- One of two hinged arms of a microscope's binocular head; it holds the prism that leads light from the hinge axis to one eye, 38 mm away.
- Datum: hinge axis, z 0 at the face the arm turns on, x toward the eye.
- Hinge shaft: 28.46 mm diameter. Its 34.6 mm head starts at z 4.5; a wave spring under it is 1.5 mm high when fitted and pushes with 66 N.
- Prism: 18 mm wide, z 8 to 26, x -9 to 47. It must not shift.
- Lid at z 33.5: M2 screws at (42.4, ±16.4) and (-12, ±17.2).
- The other arm's knuckle, 24.5 mm radius, turns below z 0. That arm's pod rises beside this arm's knuckle, 24.9 mm from the hinge axis. The head's face is at z -36.5.
- A 2.5 mm stop pin stands 1.4 mm above z 0 at 21 mm radius and moves from 162° to 232°.
- 3,000 a year; outside visible, wiped with ethanol.

Such a hollow, rounded shape with inside lugs suits die casting at 3,000 a year. It is A380 with 2.3 mm walls and about 1° of draft, open at the top, where core and prism both go in.

The floor at the hinge is 3 mm thick, which with 1.5 mm of spring meets the shaft's head at 4.5. Its 28.5 mm bore is machined. A curved groove underneath, 2.6 mm wide and 1.7 mm deep, takes the stop pin and ends the swing after 70°.

The prism must not rock on a cast surface. It rests on one short seat and against two side ribs, all trued by the same milling cut. An M3 hole in the opposite wall takes a screw that holds the glass to the ribs.

The pod on the eye's side is 42 mm across. It hangs down beside the other knuckle, 0.4 mm clear of it, and stops 0.4 mm above the head's face.

The part in build123d (millimetres):

```python
"""Upper arm. Here z 0 is the head's face, so the face the arm turns on lies at z 36.5. With upper = False the functions draw the other, lower arm."""

import math
from build123d import *

def sin(angle):
    return math.sin(math.radians(angle))


def cos(angle):
    return math.cos(math.radians(angle))


def tan(angle):
    return math.tan(math.radians(angle))


def polar(radius, angle):
    return radius * cos(angle), radius * sin(angle)


UP, DOWN = (0, 0, 1), (0, 0, -1)
COARSE = {2: 0.4, 3: 0.5, 4: 0.7, 5: 0.8, 6: 1}  # ISO pitches


def hole(at, along, d, depth, tap=0, sink=0, ream=False):
    """A drilled hole: depth at full size, the length that is tapped, the countersink's diameter."""
    return dict(at=tuple(at), along=tuple(along), d=d, depth=depth, tap=tap, sink=sink, ream=ream)


ARM_R, ARM_ANGLE = 38, 66  # eye spacing is 2 x ARM_R x sin(ARM_ANGLE)
LOWER_RANGE, UPPER_RANGE = (-20, 15), (-30, 40)
KNUCKLE_R, POD_R, NECK_HALF, POD_WALL, POD_ROUND = 24.5, 21, 12.8, 2.3, 14
ARM_H = 70
SPLIT = 36.5
COVER_T = 5
FLOOR = 3
SWING_GAP = 0.4
SHAFT_D = 28.5
PRISM, PRISM_Z = 18, 8
PIN_D, PIN_R, COVER_PIN = 2.5, 21, 70  # stop pins
POD_SCREW_ANGLE, KNUCKLE_SCREW_ANGLE = 75, 125
POD_SCREWS = [(ARM_R + x, y) for x, y in (polar(17, side * POD_SCREW_ANGLE) for side in (-1, 1))]
KNUCKLE_SCREWS = [polar(21, side * KNUCKLE_SCREW_ANGLE) for side in (-1, 1)]
PRISM_SEAT, PRISM_RIBS, PRISM_POCKET = (21.8, 7), (22, 34), (26, 34)  # middle and length of the seat, ribs beside it, and the cut that trues them
PRISM_SCREW_X, PRISM_SCREW_Z = 32, (16, 60)  # a nylon tip holds each prism to its ribs; the lower arm's second hole is plugged


def turned(profile):
    with BuildPart() as part:
        with BuildSketch(Plane.XZ):
            Polygon(*profile, align=None)
        revolve(axis=Axis.Z)
    return part.part


def drills(holes):
    """What the holes take away."""
    cutters = []
    for h in holes:
        r = h["d"] / 2
        core = r - COARSE[h["d"]] / 2 if h["tap"] else r
        mouth = [(h["sink"] / 2 + 1, -1), (r, h["sink"] / 2 - r)] if h["sink"] else [(r, -1)]
        threaded = [(r, h["tap"]), (core, h["tap"])] if h["tap"] else []
        cutters.append(Plane(h["at"], z_dir=h["along"]) * turned([(0, -1), *mouth, *threaded, (core, h["depth"]), (0, h["depth"] + 0.6 * core)]))
    return cutters


def post(x, y, z, radius, length, draft):
    """A cast boss from its free end at z, which widens by the draft over its length; a negative length runs down."""
    return turned([(0, z), (radius, z), (radius + abs(length) * tan(draft), z + length), (0, z + length)]).moved(Pos(x, y))


def lug(x, y, z, toward, width, length):
    """A cast boss like a post, which runs out squarely into the wall that lies toward that angle."""
    with BuildPart() as boss:
        with BuildSketch(Plane.XY.offset(z)):
            with Locations(Pos(x, y) * Rot(0, 0, toward) * Pos(width / 2, 0)):
                RectangleRounded(2 * width, width, width / 4)
        extrude(amount=length, taper=-0.7)
    return boss.part


def knuckle_span(upper):
    return (SPLIT, ARM_H) if upper else (0, SPLIT - COVER_T)


def swing_room(upper, more=0, stock=0):
    """What an arm leaves free for the other arm's knuckle."""
    z = SPLIT - stock if upper else SPLIT - COVER_T + stock
    return post(0, 0, z + more * (FLOOR + stock) / POD_WALL, KNUCKLE_R + SWING_GAP + more, (-1 if upper else 1) * 45, 0.8)


def binocular_body(upper, inset=0, stock=0):
    """The outside of one arm, a pod on a knuckle, or with an inset the room in it."""
    low, high = knuckle_span(upper)
    floor, top, draft = FLOOR if inset else 0, ARM_H + stock + inset, 1.1 if inset else 1
    bottom = floor + (SWING_GAP if upper else 0)
    with BuildPart() as pod:
        add(post(ARM_R, 0, bottom, POD_R - inset - (ARM_H - bottom) * tan(draft), top - bottom, draft))
        fillet(pod.edges().sort_by(Axis.Z)[0], POD_ROUND - inset)
    with BuildPart() as body:
        half = NECK_HALF - inset
        with BuildSketch(Plane.YZ.offset(10)) as neck:
            Polygon(*[(s * (half - (ARM_H - z) * tan(0.7)), z) for s, z in ((-1, bottom + 0.5), (1, bottom + 0.5), (1, top), (-1, top))], align=None)
            fillet(neck.vertices().group_by(Axis.Y)[0], 10 - inset if upper else 5 - inset)
        extrude(amount=ARM_R - 18)
        add(pod.part)
        if upper or not inset:
            add(swing_room(upper, inset, stock), mode=Mode.SUBTRACT)
        start = low + (floor or -stock)
        add(post(0, 0, start, KNUCKLE_R - inset - (high - start) * tan(draft), high + stock + inset - start, draft))
    return body.part


def binocular_casting(upper, stock=0):
    (low, high), side = knuckle_span(upper), 1 if upper else -1
    top = low + PRISM_Z + PRISM + 1
    with BuildPart() as inside:
        add([lug(x, y, ARM_H + stock, math.copysign(POD_SCREW_ANGLE, y), 4.6, -ARM_H) for x, y in POD_SCREWS])
        add([lug(x, y, high + stock, math.copysign(KNUCKLE_SCREW_ANGLE, y), 4.6, low - high) for x, y in KNUCKLE_SCREWS])
        add(lug(PRISM_SCREW_X, side * 15, top, side * 105, 6, -top))
        with BuildSketch(Plane.XY.offset(low + PRISM_Z + 0.5)):  # the prism's seat and ribs, as cast
            with Locations((PRISM_SEAT[0], 0)):
                Rectangle(PRISM_SEAT[1], PRISM - 6)
        extrude(amount=FLOOR - PRISM_Z - 1, taper=-3)
        with BuildSketch(Plane.XY.offset(top)):
            with Locations(*[(x, -side * (PRISM - 0.5)) for x in PRISM_RIBS]):
                Rectangle(2.2, PRISM)
        extrude(amount=-top, taper=-0.7)
        add(binocular_body(upper, 1, stock), mode=Mode.INTERSECT)
    with BuildPart() as casting:
        add(binocular_body(upper, 0, stock))
        add(binocular_body(upper, POD_WALL, stock), mode=Mode.SUBTRACT)
        add(inside.part)
        add(post(0, 0, low - stock, SHAFT_D / 2 - 0.8, FLOOR + 1, 3), mode=Mode.SUBTRACT)
    return casting.part


STOP_GROOVE = (PIN_D + 0.1, 1.7)


def stop_arc(upper):
    """The angles on an arm between which its stop pin runs."""
    pin, (least, most) = (COVER_PIN + 2 * ARM_ANGLE, UPPER_RANGE) if upper else (180 - ARM_ANGLE, LOWER_RANGE)
    return pin - most, pin - least


def binocular_holes(upper):
    side = 1 if upper else -1
    return {"top": [hole((x, y, z), DOWN, 2, 8, tap=6.5) for places, z in ((POD_SCREWS, ARM_H), (KNUCKLE_SCREWS, knuckle_span(upper)[1])) for x, y in places],
            "side": [hole((PRISM_SCREW_X, side * (POD_R - 1), z), (0, -side, 0), 3, 10.5, tap=9.2) for z in PRISM_SCREW_Z[upper:]]}


upper = True

low, (start, end) = knuckle_span(upper)[0], stop_arc(upper)
with BuildPart() as arm:
    add(binocular_casting(upper))
    with Locations((0, 0, low)):
        Cylinder(SHAFT_D / 2, 2 * FLOOR + 1, mode=Mode.SUBTRACT)
    with BuildSketch(Plane.XY.offset(low + PRISM_Z)):
        with Locations((PRISM_POCKET[0], 0)):
            RectangleRounded(PRISM_POCKET[1], PRISM, 6)
    extrude(amount=ARM_H, mode=Mode.SUBTRACT)
    with BuildSketch(Plane.XY.offset(low)):
        SlotArc(Edge.make_circle(PIN_R, start_angle=start, end_angle=end), STOP_GROOVE[0])
    extrude(amount=STOP_GROOVE[1], dir=UP, mode=Mode.SUBTRACT)
    add(drills(sum(binocular_holes(upper).values(), [])), mode=Mode.SUBTRACT)

result = arm.part
```
